- Connects the cabinet's protective conductors to a transformer's steel core, and carries a fault current until the breaker opens.
- Must take two push-on receptacles for 6.3 × 0.8 mm blades, side by side. Each covers 8 mm of blade and is pushed on by hand from above.
- Datum: the core's upper left edge.
- Core: a flat vertical flank, 75 mm from front to back. A groove begins 8.25 mm below the edge, so only the steel above it gives contact.
- On top of the core a rating label begins 4 mm in from the edge; nothing may press on it.
- Room: at most 10 mm out from the flank, and 30 mm up.
- The joint must conduct for the product's life and not work loose under repeated plugging.
- Cabinet air up to 40 °C. The core is varnished after this part is on.
- Quantity: 20,000 a year.

Two receptacles and one sound joint to the core are asked for, so I put both blades on one plate. It is stamped from 0.8 mm DC01, the thickness that the receptacles need, and resistance-welded to the flank. Nickel plating covers the cut edges too and welds without pores.

The plate is 29 mm wide and laps 7.5 mm down the flank, which keeps it 0.75 mm above the groove. It rises 3.5 mm over the edge and then leans 32° inward, so the receptacles stay over the core and only the sheet's 0.8 mm stands out from the flank. The tips end about 15 mm above the core, clear of the label.

The blades stand 14 mm apart, with 7.7 mm free between them. They are 10.5 mm long, so a receptacle that covers 8 mm stops short of the plate. Each has 6.3 × 0.8 = 5 mm² of steel, a 1.7 mm detent hole and chamfered corners that lead the receptacle on. The blades are capped during varnishing.

CAD program (CadQuery, mm):

```python
"""Earth tab. Two flat tabs on one plate; the origin is on the core's top left edge."""

from math import cos, radians, sin, tan
import cadquery as cq

TAB_W, TAB_T, TAB_L, TAB_HOLE, TAB_CHAMFER = 6.3, 0.8, 8, 1.7, 0.9  # flat tab DIN 46244, 6.3 x 0.8
EARTH_W = 29
EARTH_LAP = 7.5
EARTH_RISE = 3.5
EARTH_ANGLE = 32
EARTH_L, EARTH_TAB_L, EARTH_PITCH = 14, 10.5, 14

EARTH_LEAN = radians(EARTH_ANGLE)
EARTH_TIP = (EARTH_L * sin(EARTH_LEAN) - TAB_T / 2, EARTH_RISE + EARTH_L * cos(EARTH_LEAN))


def flat_tab(plane, x, length):
    """A 6.3 tab with its detent hole, hanging from its tip at x on the plane."""
    half = [(TAB_W / 2, -length), (TAB_W / 2, -TAB_CHAMFER), (TAB_W / 2 - TAB_CHAMFER, 0)]
    return (
        cq.Workplane(plane)
        .center(x, 0)
        .polyline(half + [(-px, py) for px, py in reversed(half)])
        .close()
        .moveTo(0, -TAB_L / 2)
        .circle(TAB_HOLE / 2)
        .extrude(TAB_T, both=True)
    )


# the bent strip, with sharp corners first
dx, dz = TAB_T / 2 * cos(EARTH_LEAN), TAB_T / 2 * sin(EARTH_LEAN)
miter = TAB_T / 2 * tan(EARTH_LEAN / 2)
tab = (
    cq.Workplane("XZ")
    .polyline([
        (0, -EARTH_LAP),
        (0, EARTH_RISE - miter),
        (EARTH_TIP[0] + dx, EARTH_TIP[1] - dz),
        (EARTH_TIP[0] - dx, EARTH_TIP[1] + dz),
        (-TAB_T, EARTH_RISE + miter),
        (-TAB_T, -EARTH_LAP),
    ])
    .close()
    .extrude(EARTH_W / 2, both=True)
)
tab = tab.edges("|Y").edges(cq.NearestToPointSelector((0, 0, EARTH_RISE - miter))).fillet(TAB_T)
tab = tab.edges("|Y").edges(cq.NearestToPointSelector((-TAB_T, 0, EARTH_RISE + miter))).fillet(2 * TAB_T)

# the plate is cut away around the two tabs
blades = cq.Plane(
    origin=(EARTH_TIP[0], 0, EARTH_TIP[1]),
    xDir=(0, 1, 0),
    normal=(cos(EARTH_LEAN), 0, -sin(EARTH_LEAN)),
)
waste = (
    cq.Workplane(blades)
    .center(0, (1 - EARTH_TAB_L) / 2)
    .rect(EARTH_W, EARTH_TAB_L + 1)
    .extrude(TAB_T, both=True)
)
for x in (-EARTH_PITCH / 2, EARTH_PITCH / 2):
    waste = waste.cut(flat_tab(blades, x, EARTH_TAB_L))

result = tab.cut(waste)
```
